- Function: holds a motor and a rotor shaft's two bushes at a true gear distance in a small quadcopter's arm.
- Datum: rotor axis, at the level of the seats in the arm, z up.
- Motor: 7 mm can, 20 long, axis at x -10.08, its end at z 0.8. It goes in from above with a 3.8 mm pinion already on. Reaction torque 1.3 mNm.
- Bushes, 2 mm long: 5.1 mm outside, lower face at z 2.6; 5.8 mm outside, upper face at z 14.2.
- Arm's cup: inside radius 10.4 round the axis and 4.8 round x -10.55, joined by tangents. Posts support the rim at z 0; a collar presses down at z 14.2.
- A 17.5 mm gear turns below, up to z -0.9; its hub, 4 mm wide, rises to the lower bush.
- Loads: 0.5 N of lift; in a crash 7 N down, or 7 N sideways at z 33.5.
- Conditions: 0 to 40 °C, damp air, a warm motor.
- Assembly by hand press, without gauges. 1,200,000 a year.

The gear distance mustn't drift with damp or heat, so I mould the carrier in glass-filled PBT and keep both axes in one piece. A 1.2 mm thick frame follows the cup with 0.3 mm of room. Four arms join it to a 7.4 mm tower for the bushes, and a web ties the tower to the motor's sleeve.

The bushes go in from opposite ends, each onto a shoulder: the lower one from below, the upper one from above. Lift and crash load then both push a bush onto its shoulder, and the press needs no gauge. A side load of 7 N at z 33.5 puts 7 x 20.3 / 9.6 = 15 N on the lower bush and 15 + 7 = 22 N on the upper one; a shorter tower would raise both.

The motor is gripped over only 2.9 mm, in a 6.95 mm seat. Above that the sleeve opens, and four straight ribs steady the can, so the pressing force stays small. Two slits let the sleeve give. The floor's 4.6 mm hole passes the pinion. A flat on the rim takes the gate.

The model, in build123d:

```python
"""Drive carrier."""

import math
from build123d import *

ROTOR_SQUARE = 162
ROTOR_U = ROTOR_SQUARE / math.sqrt(2)
DRAFT = 1
WALL = 0.95
CUP_R, CUP_TIP_R, CUP_TIP_U, CUP_Z, CUP_DRAFT = 11, 5.4, 104, 65.3, 4
MODULE = 0.3
PINION_TEETH = 10
GEAR_TEETH = 57
CENTRE_PLAY = 0.03
CENTRES = MODULE * (PINION_TEETH + GEAR_TEETH) / 2 + CENTRE_PLAY
MOTOR_D = 7
CARRIER_Z, CARRIER_T, CARRIER_H, CARRIER_PLAY, TOWER_D = 70.2, 1.2, 14.2, 0.3, 7.4
SLEEVE_D, SLEEVE_H, MOTOR_FLOOR, MOTOR_GRIP, MOTOR_SEAT = 8.8, 8, 0.8, 2.9, 6.95
GEAR_Z = 67.3
GEAR_HUB_H = 5.2
END_PLAY = 0.3
BUSH_PRESS = 0.05
LOWER_BUSH_D = 5.1
UPPER_BUSH_D = 5.8
BUSH_L = 2
LOWER_BUSH_Z = GEAR_Z + GEAR_HUB_H + END_PLAY
CARRIER_R = CUP_R + (CARRIER_Z - CUP_Z) * math.tan(math.radians(CUP_DRAFT)) - WALL - CARRIER_PLAY
UP = (Align.CENTER, Align.CENTER, Align.MIN)


def lean(height, degrees=DRAFT):
    return abs(height) * math.tan(math.radians(degrees))


def stud(d, start, end, spots=((0, 0),), draft=DRAFT, mode=Mode.ADD):
    """Round bosses or holes from one height to another, d across at the end and wider by their draft at the start."""
    ends = sorted([(start, d / 2 + lean(end - start, draft)), (end, d / 2)])
    with Locations(*[(x, y, ends[0][0]) for x, y in spots]):
        if draft:
            Cone(ends[0][1], ends[1][1], abs(end - start), align=UP, mode=mode)
        else:
            Cylinder(d / 2, abs(end - start), align=UP, mode=mode)


def pad(xs, ys, start, end, draft=DRAFT, r=0, mode=Mode.ADD):
    """A rectangular pad, rib or pocket, of these sizes at the end and wider by its draft at the start."""
    faces = []
    for z, more in ((start, lean(end - start, draft)), (end, 0)):
        with BuildSketch(Plane((sum(xs) / 2, sum(ys) / 2, z))) as outline:
            sizes = abs(xs[1] - xs[0]) + 2 * more, abs(ys[1] - ys[0]) + 2 * more
            RectangleRounded(*sizes, r + more) if r else Rectangle(*sizes)
        faces.append(outline.sketch)
    if draft:
        extrude(faces[1], amount=start - end, taper=-draft, mode=mode) if r else add(Solid.make_loft([f.wire() for f in faces], ruled=True), mode=mode)
    else:
        extrude(faces[0], amount=end - start, mode=mode)


def about(middle, width):
    return middle - width / 2, middle + width / 2


def teardrop(z, inset, shift=0):
    """The gear cup's outline round the gear and the motor at the height z, inset from its outside."""
    more = lean(z - CUP_Z, CUP_DRAFT) - inset
    big, small, reach = CUP_R + more, CUP_TIP_R + more, ROTOR_U - CUP_TIP_U
    sine = (big - small) / reach
    cosine = math.sqrt(1 - sine * sine)
    a, b = ((x - r * sine + shift, r * cosine) for x, r in ((ROTOR_U, big), (CUP_TIP_U, small)))
    with BuildSketch() as outline:
        with BuildLine():
            ThreePointArc(a, (ROTOR_U + big + shift, 0), (a[0], -a[1]))
            Line((a[0], -a[1]), (b[0], -b[1]))
            ThreePointArc((b[0], -b[1]), (CUP_TIP_U - small + shift, 0), b)
            Line(b, a)
        make_face()
    return outline.sketch


motor, seat, shoulder = [(-CENTRES, 0)], LOWER_BUSH_Z - CARRIER_Z, CARRIER_H - BUSH_L
with BuildPart() as carrier:
    with BuildSketch():
        add(teardrop(CARRIER_Z, WALL + CARRIER_PLAY, -ROTOR_U))
        add(teardrop(CARRIER_Z, WALL + CARRIER_PLAY + 1.2, -ROTOR_U), mode=Mode.SUBTRACT)
        with PolarLocations(0, 4, 45):
            Rectangle(CUP_R - 1.6, 1.1, align=(Align.MIN, Align.CENTER))
        split(bisect_by=Plane.YZ.offset(CARRIER_R - 0.25), keep=Keep.BOTTOM)  # a flat for the gate
    extrude(amount=CARRIER_T)
    stud(TOWER_D, 0, CARRIER_H, draft=0.55)
    stud(SLEEVE_D, 0, SLEEVE_H, motor, draft=0.6)
    pad((-CENTRES, 0), about(0, 0.9), 0, SLEEVE_H - 0.5, draft=0.6)
    stud(MOTOR_SEAT, SLEEVE_H, MOTOR_FLOOR, motor, draft=0, mode=Mode.SUBTRACT)
    stud(MOTOR_D + 0.1, SLEEVE_H, MOTOR_FLOOR + MOTOR_GRIP, motor, draft=0.6, mode=Mode.SUBTRACT)
    with Locations((-CENTRES, 0, MOTOR_FLOOR)), PolarLocations(MOTOR_SEAT / 2, 4, 45):  # straight ribs that steady the can
        Box(0.4, 0.6, SLEEVE_H - MOTOR_FLOOR, align=(Align.MIN, Align.CENTER, Align.MIN))
    stud(MOTOR_D - 0.2, SLEEVE_H, SLEEVE_H - 0.7, motor, draft=22, mode=Mode.SUBTRACT)
    stud(4.6, 0, MOTOR_FLOOR, motor, draft=0, mode=Mode.SUBTRACT)
    pad(about(-CENTRES, 3), about(0, MOTOR_D + 3), SLEEVE_H + 1, MOTOR_FLOOR + MOTOR_GRIP + 0.3, mode=Mode.SUBTRACT)
    stud(LOWER_BUSH_D + 0.2, 0, seat - 0.4, draft=4, mode=Mode.SUBTRACT)
    stud(LOWER_BUSH_D - BUSH_PRESS, seat - 0.4, seat, draft=17, mode=Mode.SUBTRACT)
    stud(LOWER_BUSH_D - BUSH_PRESS, seat, seat + BUSH_L, draft=0, mode=Mode.SUBTRACT)
    stud(LOWER_BUSH_D - 0.7, shoulder, seat + BUSH_L, draft=3, mode=Mode.SUBTRACT)
    stud(UPPER_BUSH_D - BUSH_PRESS, CARRIER_H, shoulder, draft=0, mode=Mode.SUBTRACT)
    stud(UPPER_BUSH_D - BUSH_PRESS, CARRIER_H, CARRIER_H - 0.3, draft=20, mode=Mode.SUBTRACT)

result = carrier.part
```
